- Carries wires through the middle of a robot joint and brings the output's angle to an encoder at the back.
- Datum: axis and front end, flush with the output flange's face.
- 0 to 4 mm: the flange's 17 mm bore, which holds the tube fast.
- 5 to 79 mm: a motor shaft with a 20 mm bore, turning round the tube at 3,030 rpm without touching it.
- 79.5 to 82.5 mm: that rotor's lip seal, for a 17 mm shaft.
- 88.4 to 93.4 mm: ball bearing, 17 mm bore, slip fit.
- 93.4 to 100 mm: encoder hub, 17.02 mm bore.
- The tube enters shaft and seal from the front, unseen.
- A connector of 8 × 8.7 mm must pass through it.
- Load: the twist of four thin wires.
- 12,000 a year.

Hardly any load acts here; fits and room decide. The connector measures 11.8 mm across its corners, so the bore is 14 mm. Outside, 19.05 mm leaves 0.47 mm to the spinning shaft. Drawn C45 tube gives the long middle, and only the two ends are turned and ground.

The front seat is 17.02 mm, a press in the flange, and the step behind it stops on the flange's inner face. From 79 mm on, the rear journal is 16.99 mm: it slips into bearing and encoder hub, and its ground surface is the seal's track. At 2.7 m/s the lip wants at least 45 HRC, and drawn C45 has about 20. From 79 to 84 mm the journal is therefore induction-hardened to 45 HRC or more before it is ground, and the grinding takes off the distortion. The thin wall may harden right through, which does no harm under so little load.

Its end has a 20° cone, 1.4 mm long, which opens the seal's lip instead of folding it during the blind assembly. Under both ground seats the wall is still 1.5 mm.

The part in FreeCAD (millimetres):

```python
"""Large output tube. Its front end, the brief's datum, lies at z = -69; z rises toward the rear."""

from math import radians, tan

import FreeCAD as App
import Part
from FreeCAD import Vector

face = -69
flange_t = 12
bearing = ("6805", 25, 37, 7)
tube_bearing = ("6803", 17, 26, 5)
tube_d = 19.05
tube_bore = 14
LIP_CONE = 20  # the lead-in of every shaft that enters a lip seal
BEARING_GRIP = 0.01
PRESS = 0.0012  # the strain of a press fit between ground seats
PRELOAD_GAP = 1
SHAFT_TOP = 10
TUBE_TOP = 31


def slope(angle):
    return tan(radians(angle))


def tight(d):
    """The shaft that is pressed into a bore of d."""
    return round(d * (1 + PRESS), 3)


def section(corners):
    """Half the section of a round piece, in (radius, z). A corner's third number is its chamfer."""
    vertices = [Vector(c[0], 0, c[1]) for c in corners]
    points = []
    for i, corner in enumerate(corners):
        p = vertices[i]
        if len(corner) == 3:
            for neighbour in (vertices[i - 1], vertices[(i + 1) % len(vertices)]):
                direction = neighbour - p
                direction.normalize()
                points.append(p + direction * corner[2])
        else:
            points.append(p)
    return Part.Face(Part.makePolygon(points + points[:1]))


def flange_floor():
    return flange_t - bearing[3] - PRELOAD_GAP


def output_tube_profile():
    """The rear journal runs in the rotor hub's seal and is a slip fit in its bearing."""
    bore, seat, journal = tube_bore / 2, tight(tube_bearing[1]) / 2, (tube_bearing[1] - BEARING_GRIP) / 2
    front, back = face + flange_floor(), SHAFT_TOP
    return [(bore, face, 0.3), (seat, face, 0.4), (seat, front), (tube_d / 2, front), (tube_d / 2, back), (journal, back),
            (journal, TUBE_TOP - 0.5 / slope(LIP_CONE)), (journal - 0.5, TUBE_TOP), (bore, TUBE_TOP, 0.3)]


# The seal's track, z = 10 to 15 on the rear journal, is induction-hardened to at least 45 HRC, then ground
profile = output_tube_profile()

result = section(profile).revolve(Vector(0, 0, 0), Vector(0, 0, 1), 360)
Part.show(result)
```
